A small spur gear drives the tool joint in a robot's wrist. Datum: the outer face of the ball bearing behind it.

- It sits on a 15 mm shaft that ends at 13 mm. The shaft's key is 5 mm wide and lies from 1 to 11 mm. A 25 mm washer with an end screw clamps the gear against the bearing's inner ring, which is 20.4 mm across.
- It meshes with a 48-tooth wheel, module 1, 20° pressure angle, on an axis 44 mm away. The wheel's teeth lie from 4 to 14 mm.
- Housing: a floor at 3 mm, and a bore of 46 mm round the gear.
- Peak torque 3.1 N m, up to 5,700 rpm, greased for life.
- Play in the mesh: about 0.08 mm.
- The maker has no gear grinder. 400 a year.

The centre distance settles the teeth: 2 × 44 − 48 = 40, at module 1. The tip circle is 42 mm, which leaves 2 mm in the bore. The teeth cover the wheel's full 10 mm and clear the floor by 1 mm.

The tooth force is 3.1 / 0.020 = 155 N. That bends the teeth with roughly 155 / (10 × 1) × 2.4 = 37 MPa, so wear at speed matters more than strength. Without a gear grinder I avoid any quench. The blank is turned from tempered 42CrMo4, finish-hobbed and plasma-nitrided, and its bore is ground last, true to the teeth. Thinning the teeth by 0.04 mm gives this gear's half of the play.

A 19 mm hub, 4 mm long, reaches back to the inner ring. The broached keyway breaks through it. I accept that, because the hub only spaces, and most of the key lies under the teeth.

The part in CadQuery (millimetres):

```python
"""J6 pinion, the gear that drives the tool joint. The bearing's outer face lies at z = 36, and the end washer toward +z."""

import math
import cadquery as cq


def polar(radius, angle):
    return (radius * math.cos(math.radians(angle)), radius * math.sin(math.radians(angle)))


KEY = {15: (5, 3, 2.3)}  # DIN 6885: width, depth in shaft, in hub
BEARING_6002_BORE, BEARING_6002_WIDTH = 15, 9
MODULE, TEETH, GEAR_START, GEAR_END = 1, 40, 40, 50
SHAFT_COLLAR_D = 19
OUTER_BEARING = 27
PINION_START = OUTER_BEARING + BEARING_6002_WIDTH
BACKLASH = 0.04  # taken off the thickness of each gear's teeth


def flank(module, teeth):
    """(radius, half the tooth's angle) from root to tip of a 20 degree involute."""
    pitch, pressure = module * teeth / 2, math.radians(20)
    base, root, tip = pitch * math.cos(pressure), pitch - 1.25 * module, pitch + module
    half = (math.pi / 2 - BACKLASH / module) / teeth + math.tan(pressure) - pressure
    roll = lambda r: math.tan(a := math.acos(min(base / r, 1))) - a
    return [(r, half - roll(r)) for r in (root + (tip - root) * k / 4 for k in range(5))]


def toothed_body(module, teeth, start, end):
    """The gear's full width of teeth; a tooth stands on +x."""
    side, step = flank(module, teeth), 360 / teeth
    outline = cq.Workplane("XY", origin=(0, 0, start))
    for k in range(teeth):
        rising = [polar(r, k * step - math.degrees(a)) for r, a in side]
        falling = [polar(r, k * step + math.degrees(a)) for r, a in side[::-1]]
        outline = outline.lineTo(*rising[0]) if k else outline.moveTo(*rising[0])
        outline = (
            outline.threePointArc(rising[2], rising[4])
            .lineTo(*falling[0])
            .threePointArc(falling[2], falling[4])
        )
    return outline.close().extrude(end - start)


def keyway(d, start, end):
    """The slot for a DIN 6885 key in a hub of bore d, on +x."""
    width, _, depth = KEY[d]
    return cq.Workplane("XY", origin=(0, 0, start)).box(d / 2 + depth, width, end - start, centered=(False, True, False))


collar = (
    cq.Workplane("XY", origin=(0, 0, PINION_START))
    .circle(SHAFT_COLLAR_D / 2)
    .extrude(GEAR_START - PINION_START)
)

result = (
    toothed_body(MODULE, TEETH, GEAR_START, GEAR_END)
    .union(collar)
    .faces(">Z")
    .workplane(origin=(0, 0, 0))
    .cskHole(BEARING_6002_BORE, BEARING_6002_BORE + 1, 90)
    .cut(keyway(BEARING_6002_BORE, PINION_START, GEAR_END))
)
```
